Each of a drone's four arms ends in an open carbon tube just beyond the motor's base. Please design what closes it; one design must serve all four arms, 80,000 a year.

Measure from the outer end face of the motor's base, along the tube. The tube is 40 mm in diameter and sticks out 10 mm. It has a 2.3 mm hole in its right side, as one looks outward along the arm, 5 mm from the datum.

On the rear arms a hose elbow sits at the tube's mouth. Its body is a 19 mm cube, centred 16 mm from the datum and 4 mm below the tube's axis. A round fitting of 21 mm leaves it straight down, and the rear tubes' lower wall is notched for it, 12 mm round the fitting's axis. The closure must go on and come off with the elbow in place.

Water that gets into the tube has to run out. With the drone level and its arms unfolded, the front tubes fall 6 degrees toward their ends and the rear ones rise 8. The rear tubes also have a slot below, near the root, where the hose comes in. The only loads are vibration and knocks in handling. Crop spray reaches it every day.

A cup 34 mm long slides over the tube's 10 mm stub and clears the elbow, whose body ends at 25.5 mm. Its mouth is 40.6 mm inside and tapers, so the play on the tube shrinks toward the stub's end.

The elbow's fitting points down, so the lower wall has a slot open to the mouth, 26 mm wide there and 29 mm long. The cap can then be pushed on past the fitted elbow, and the same slot drains the front tubes, which fall toward their ends. The unfolded rear tubes rise toward theirs, so their water runs inward and leaves by the hose's slot near the root. The sides of the cap's slot lean 3 degrees, so that the mould's steel can shut off against steel.

Unfilled nylon takes knocks without cracking, and injection moulding suits the number. The walls are 2.5 to 2.8 mm, and the outer end has a 7 mm round.

One 2.9 mm tapping screw, through a 3.1 mm side hole into the tube's hole, acts as a cross pin. It has nothing to clamp.

CAD program (CadQuery, mm):

```python
"""End cap. Closes the tube. The slot below drains it and passes the spray line.
z runs outward along the tube's axis from the end face of the motor's base, and y points up."""

import cadquery as cq

SHUT_OFF = 3  # degrees, where a mould's steel shuts on steel
FITTING_D = 21

END_CAP_SCREW = cq.Plane(origin=(-23.1, 0, 5), xDir=(0, 1, 0), normal=(-1, 0, 0))


def turned(profile):
    """Revolves a profile of (radius, z) about the z axis."""
    return cq.Workplane("XZ").polyline(profile).close().revolve(360, (0, 0, 0), (0, 1, 0))


def end_cap_body():
    return turned([(0, 0), (23.1, 0), (22.4, 34), (0, 34)]).faces(">Z").edges().fillet(7)


def end_cap_slot():
    return cq.Workplane("XY").center(0, -20).rect(FITTING_D + 5, 16).extrude(29, taper=SHUT_OFF)


cast = False

cavity = turned([(0, 0), (20.3, 0), (19.7, 31.5), (0, 31.5)]).faces(">Z").edges().fillet(4.5)

p = end_cap_body().cut(cavity).cut(end_cap_slot())
if not cast:
    p = p.cut(cq.Workplane(END_CAP_SCREW).workplane(offset=1).circle(3.1 / 2).extrude(-(5 + 1)))

result = p
```
